We need 160 worm wheels a year, one for each spindle of a rotary table that must index within 90 arcseconds. Reduction is 45:1.

The nitrided steel worm is right-handed with one start, axial module 2.5, pitch diameter 31.5, tip 36.5, root 25.5. Its flanks stand at 17.5° and 22.5°, with leads of 7.74 and 7.99. It turns at 1500 rpm in an oil bath. Its axis lies 72 from the spindle's and 9 behind the wheel's front face.

That face presses on a spacer 80 to 92 across. The spindle's pilot is 60.02 across and reaches 7 into the wheel. The spindle's shoulder, 80 across, ends 0.6 ahead of the wheel. On the wheel's rear face lies a spring steel ring, 60.2 to 82 across and 1.52 thick: it spreads the load of the screws' heads and shuts the pins in.

The wheel enters through a 120 bore from the rear. Worst case, one spindle takes the motor's whole peak: 7.2 x 90 x 0.5 = 324 N m.

The worm's thread slides over the teeth at π x 0.0315 x 25 = 2.5 m/s, so the wheel is tin bronze against hard steel. It is turned from cast tube, its bore is ground, and the teeth are milled to the worm's envelope and lapped.

- **Teeth:** 45, on a pitch diameter of 112.5. They wrap the worm and touch along a line across the 18 mm face. Their ends are eased by 0.01 to draw oil in.
- **Accuracy:** a pitch error of 0.008 at radius 56.25 costs 29 arcseconds.
- **Clearances:** the roots clear the worm's tip by 1, and the throat clears its root by 0.5.
- **Rim:** 119.5, which still passes the 120 bore.
- **Fixing:** six M6 and two 6 mm pins on a 70 circle, in the middle of the spindle's shoulder. At peak each pin would take 324 / (2 x 0.035) = 4.6 kN without help from the screws.
- **Removal:** two M5 threads push the wheel off its 0.02 press fit.

The part in build123d (millimetres):

```python
"""Worm wheel. Throated: each tooth wraps the worm, and touches it along a line across the whole face. The front face lies on z = 0, and z runs backward"""

import math
from build123d import *

BELOW = (Align.CENTER, Align.CENTER, Align.MAX)
M4 = (4, 0.7)
M5 = (5, 0.8)
M6 = (6, 1)
M8 = (8, 1.25)
CLEAR = {M4: 4.5, M5: 5.5, M6: 6.6, M8: 9}
EDGE = 0.5
WORM_MODULE, WHEEL_TEETH, PRESSURE_ANGLE, WORM_SPAN = 2.5, 45, 20, 72  # axial module
WHEEL_D = WORM_MODULE * WHEEL_TEETH
WORM_D, WORM_LEAD = 2 * WORM_SPAN - WHEEL_D, math.pi * WORM_MODULE
FLANK_ANGLES = (17.5, 22.5)  # dual lead: both flanks keep the wheel's base pitch, and shifting the worm by 1 along its axis changes the backlash by 0.032
FLANK_LEADS = [WORM_LEAD * math.cos(math.radians(PRESSURE_ANGLE)) / math.cos(math.radians(a)) for a in FLANK_ANGLES]
WORM_TIP_D = 36.5
WORM_BACKLASH = 0.04
WHEEL_W, WHEEL_RIM_D, WHEEL_CHAMFER, THROAT_D = 18, 119.5, 2.5, WHEEL_D + 2 * WORM_MODULE
ROOT_PLAY, FLANK_RUN_OUT, CROWN = 1, 0.25, 0.01  # the round root clears the worm's tip; the teeth's ends are eased, so that oil is drawn in
WHEEL_PILOT_D = 60
WHEEL_PCD = 70
WHEEL_SCREW_ANGLES, WHEEL_PIN_ANGLES = (45, 90, 135, 225, 270, 315), (0, 180)
DOWEL_D = 6


def round_about(diameter, angles, z=0):
    """Places on a bolt circle."""
    return [Rot(0, 0, a) * Pos(diameter / 2, 0, z) for a in angles]


def spaced(count, start=0):
    return [start + 360 * k / count for k in range(count)]


def outline(points, plane=Plane.XY, radius=0):
    """A closed sketch of straight lines."""
    with BuildSketch(plane) as sketch:
        with BuildLine():
            Polyline(*points, close=True)
        make_face()
        if radius:
            fillet(sketch.vertices(), radius)
    return sketch.sketch


def stepped(start, outside, inside=(), zero=0):
    """Half the section of a turned piece that begins at start: each step is (diameter, where it ends)."""

    def side(steps):
        begins = [start] + [end for _, end in steps]
        return [(d / 2, z - zero) for (d, end), begin in zip(steps, begins) for z in (begin, end)]

    return outline(side(outside) + side(inside or [(0, outside[-1][1])])[::-1], Plane.XZ)


def rims(part, *circles):
    """The round edges about the z axis with these (diameter, z)."""
    return [e for e in part.edges().filter_by(GeomType.CIRCLE) if any(abs(e.radius - d / 2) < 1e-3 and (e.arc_center - Vector(0, 0, z)).length < 1e-3 for d, z in circles)]


def drill(places, diameter, depth):
    with Locations(*places):
        Cylinder(diameter / 2, depth, align=BELOW, mode=Mode.SUBTRACT)


def flank_z(flank, d, turn, backlash=WORM_BACKLASH):
    """Where the first or second flank of the worm's gap lies at a diameter, after so many turns."""
    half = WORM_LEAD / 4 + backlash / 2 + (d - WORM_D) / 2 * math.tan(math.radians(FLANK_ANGLES[flank]))
    return (turn - 0.25) * FLANK_LEADS[flank] + (half if flank else -half)  # a gap lies on top, in the middle


def wheel_point(flank, aside, d):
    """Radius and angle at which a worm's flank touches the wheel's tooth with its diameter d, so far aside of the wheel's middle."""
    r, lead = d / 2, FLANK_LEADS[flank]
    height, rolling_r = math.sqrt(r**2 - aside**2), lead * WHEEL_TEETH / math.tau
    along = flank_z(flank, d, math.atan2(height, aside) / math.tau, -2 * CROWN * (2 * aside / WHEEL_W) ** 2)
    slope = (1 if flank else -1) * math.tan(math.radians(FLANK_ANGLES[flank])) * height / r + lead / math.tau * aside / r**2
    x, y = (WORM_SPAN - rolling_r - height) / slope, WORM_SPAN - height  # from here the flank's normal meets the pitch point
    return math.hypot(x, y), (x - along) / rolling_r - math.atan2(x, y)


def wheel_flank(flank, aside):
    """Four such points, from beyond the worm's tip to beyond the wheel's rim."""
    first = last = WORM_TIP_D + 2 * FLANK_RUN_OUT
    while wheel_point(flank, aside, last)[0] < WHEEL_RIM_D / 2 + FLANK_RUN_OUT:
        last -= 0.001
    return [wheel_point(flank, aside, first + (last - first) * k / 3) for k in range(4)]


def wheel_gap(aside):
    """A section of the gap after the first tooth: two cubic flanks and a round root."""
    flanks = [[Vector(r, 0).rotate(Axis.Z, math.degrees(angle) + flank * 360 / WHEEL_TEETH) for r, angle in wheel_flank(flank, aside)] for flank in (0, 1)]
    feet, tips = ([points[k] for points in flanks] for k in (0, -1))
    root_r = WORM_SPAN - math.sqrt((WORM_TIP_D / 2 + ROOT_PLAY) ** 2 - aside**2)
    with BuildSketch(Plane.XY.offset(WHEEL_W / 2 + aside)) as gap:
        with BuildLine():
            for a, b, c, d in flanks:
                Bezier(a, (18 * b - 5 * a - 9 * c + 2 * d) / 6, (18 * c - 5 * d - 9 * b + 2 * a) / 6, d)
            ThreePointArc(feet[0], (feet[0] + feet[1]).normalized() * root_r, feet[1])
            Line(*tips)
        make_face()
    return gap.sketch


WHEEL_HOLES = [(round_about(WHEEL_PCD, angles, WHEEL_W), d, WHEEL_W) for angles, d in ((WHEEL_SCREW_ANGLES, CLEAR[M6]), (WHEEL_PIN_ANGLES, DOWEL_D))]
WHEEL_JACKING_HOLES = round_about(WHEEL_PCD, spaced(2, 22.5), WHEEL_W)

with BuildPart() as gap:
    loft([wheel_gap((WHEEL_W / 2 + FLANK_RUN_OUT) * k / 3) for k in range(-3, 4)])
with BuildPart() as wheel:
    revolve(stepped(0, [(WHEEL_RIM_D, WHEEL_W)], [(WHEEL_PILOT_D, WHEEL_W)]), Axis.Z)
    chamfer(rims(wheel, (WHEEL_RIM_D, 0), (WHEEL_RIM_D, WHEEL_W)), WHEEL_CHAMFER)
    chamfer(rims(wheel, (WHEEL_PILOT_D, 0)), EDGE)
    for holes in (*WHEEL_HOLES, (WHEEL_JACKING_HOLES, M5[0], WHEEL_W)):
        drill(*holes)
    with Locations((0, 0, WHEEL_W / 2)):
        Torus(WORM_SPAN, WORM_SPAN - THROAT_D / 2, mode=Mode.SUBTRACT)
    with PolarLocations(0, WHEEL_TEETH):
        add(gap.part, mode=Mode.SUBTRACT)

result = wheel.part
```
